A side nipper on a pair of pliers closes a moving edge onto a fixed one, and this part is the fixed blade, held in the lever by two screws. Taking the 4.97 mm main screw as datum (x right, y toward the jaws), the other screw, 4.47 mm, is at (-13.3, 13.6) and also carries the moving blade, 4.7 mm thick there, all between cheeks 8.0 mm apart that end near x = -17; the moving edge, 10 mm long across the tool, arrives at (-27.3, 4.0) from the jaw side with up to 4.3 kN. A spring rod swings past on the right, so nothing may reach beyond x = 6, and a 4.47 mm screw that starts at (-11.7, -16) and swings away to the right must stay clear; 20,000 are needed a year, for damp outdoor use.

The edge lies 17 mm from the upper screw, and the main screw 19 mm from it. The cut therefore pushes the blade against the main screw with at least 4.3 × 17/19 = 3.8 kN. A broad shank joins the two holes and ends in a boss 3.1 mm thick, where that load is about 250 MPa of bearing pressure on the hardened bore.

The 3.1 mm is what the moving blade leaves between the cheeks. The boss stops 5 mm past the screw's centre, to let the rod by, and the shank's lower flank passes the swinging screw by about 1.5 mm.

Outside the cheeks the blade flares to 10.4 mm and hooks round a throat that takes the wire's end. That change of thickness suits a drop forging in 16MnCr5, with 5° of draft. The joint is milled, with a 3 mm radius at its shoulder. After case-hardening the bores are honed and the edge is ground to a 70° wedge with a 0.15 mm land. Bare 16MnCr5 rusts in the damp, so the finished blade is blackened and oiled, and must be oiled again in use.

The model, in OpenSCAD:

```openscad
// Rear blade.

$fn = 96;

SHEET = 1.5;
WIDTH = 11;
MAIN_HOLE = 5;  // plain bore for the 4.97 mm screw
SMALL_HOLE = 4.5;  // plain bore for the 4.47 mm screw
CUTTER_PIN = [-13.3, 13.6];
BLADE_HALF = WIDTH / 2 - SHEET - 0.08;
// both edges lie at one reach from the cutter screw
EDGE_REACH = 17;
EDGE_ANGLE = 200.5;
EDGE_HALF = 5.2;
LAND = 0.15;
FLANK_LEAN = 8;
WEDGE = 70;
BEVEL = 4.5;
// the front blade levers the cut, so it is the thicker at the lap
DRAFT = 5;
LAP_Z = 0.8;
LAP_PLAY = 0.04;
LAP_R = 3;

side = -1;
foot = -20;
crest = -27;
shoulder = -21.5;
// x, y, corner radius
outline = [
    [-18.2, 20.6, 4], [-18.4, 1.2, 4.5], [-21.4, -2, 3.5], [-25.2, -0.7, 2.5],
    [-26.5, 5.6, 0.9], [-28.9, 5.6, 0.9], [-28.9, -4.8, 8],
    [-25, -9.8, 6], [-19.2, -11.3, 3], [-17.6, -14.3, 1],
    [5, -5.3, 5], [5, 5.7, 5],  // the boss is short, so that the spring rod swings clear of it
    [-7.2, 8.4, 4], [-8.7, 20.6, 4]
];
NIP = 14;  // the stroke turns the front blade this far, by a slanted slot
angle = EDGE_ANGLE + NIP;
lap_level = LAP_Z - side * LAP_PLAY / 2;

function polar(length, angle) = length * [cos(angle), sin(angle)];
function heading(a, b) = atan2(b[1] - a[1], b[0] - a[0]);

// Counterclockwise outline with rounded corners, moved inward by inset.
function rounded(corners, inset = 0) =
    let (n = len(corners))
    [for (i = [0 : n - 1])
        let (
            corner = corners[i],
            radius = corner[2],
            from = heading(corners[(i + n - 1) % n], corner),
            to = heading(corner, corners[(i + 1) % n]),
            turn = (to - from + 540) % 360 - 180,
            bend = sign(turn),
            first = from - 90 * bend,
            centre = [corner[0], corner[1]]
                - polar(radius * tan(abs(turn) / 2), from)
                - polar(radius, first),
            steps = ceil($fn * abs(turn) / 360)
        )
        for (k = [0 : steps])
            centre + polar(radius - bend * inset, first + turn * k / steps)
    ];

// Blank at full size in the middle plane, drafted toward both faces.
module drafted() {
    middle = rounded(outline);
    face = rounded(outline, EDGE_HALF * tan(DRAFT));
    n = len(middle);
    polyhedron(
        points = concat(
            [for (p = face) [p[0], p[1], -EDGE_HALF]],
            [for (p = middle) [p[0], p[1], 0]],
            [for (p = face) [p[0], p[1], EDGE_HALF]]
        ),
        faces = concat(
            [[for (i = [0 : n - 1]) i]],
            [[for (i = [n - 1 : -1 : 0]) 2 * n + i]],
            [for (ring = [0, n], i = [0 : n - 1])
                let (j = (i + 1) % n)
                each [
                    [ring + i, ring + n + i, ring + n + j],
                    [ring + i, ring + n + j, ring + j]
                ]]
        ),
        convexity = 10
    );
}

module flare() {
    run = foot - crest;
    rise = EDGE_HALF - BLADE_HALF;
    radius = (run * run + rise * rise) / (2 * rise);
    sweep = asin(run / radius);
    steps = 16;
    // the arc runs one step past the crest, to leave the blank cleanly
    arc = [for (k = [0 : steps + 1])
        let (a = sweep * k / steps)
        [foot - radius * sin(a), BLADE_HALF + radius * (1 - cos(a))]];
    rotate([90, 0, 0])
        linear_extrude(height = 80, center = true)
            polygon(concat(
                [[20, BLADE_HALF]],
                arc,
                [[arc[steps + 1][0], WIDTH], [20, WIDTH]]
            ));
}

// A blade's forged form: drafted from the middle, and flared toward the edge.
module hook() {
    difference() {
        drafted();
        flare();
        mirror([0, 0, 1]) flare();
    }
}

// lap for the other blade
module lap() {
    translate([shoulder, 0, lap_level + side * WIDTH / 2])
        rotate([90, 0, 0])
            linear_extrude(height = 100, center = true)
                offset(r = LAP_R) offset(delta = -LAP_R)
                    translate([0, -WIDTH / 2]) square([40, WIDTH]);
}

// Four points: up the wide bevel, across the land, and down the steep flank.
function cutting_edge() =
    let (
        flank = angle - 90 * side + FLANK_LEAN,
        start = CUTTER_PIN + polar(EDGE_REACH - side * LAND / 2, angle),
        end = CUTTER_PIN + polar(EDGE_REACH + side * LAND / 2, angle)
    )
    [start + polar(BEVEL, flank - WEDGE), start, end, end + polar(BEVEL, flank)];

module bevels() {
    edge = cutting_edge();
    forward = edge[1] - (edge[0] + edge[3]) / 2;
    ahead = forward / norm(forward) * 7;
    linear_extrude(height = 2 * WIDTH, center = true)
        polygon(concat(edge, [edge[3] + ahead, edge[0] + ahead]));
}

module pin_hole(at, d) {
    translate(at) cylinder(d = d, h = 2 * WIDTH, center = true);
}

difference() {
    hook();
    lap();

    // bevels and pin holes
    bevels();
    pin_hole([CUTTER_PIN[0], CUTTER_PIN[1], 0], SMALL_HOLE);
    pin_hole([0, 0, 0], MAIN_HOLE);
}
```
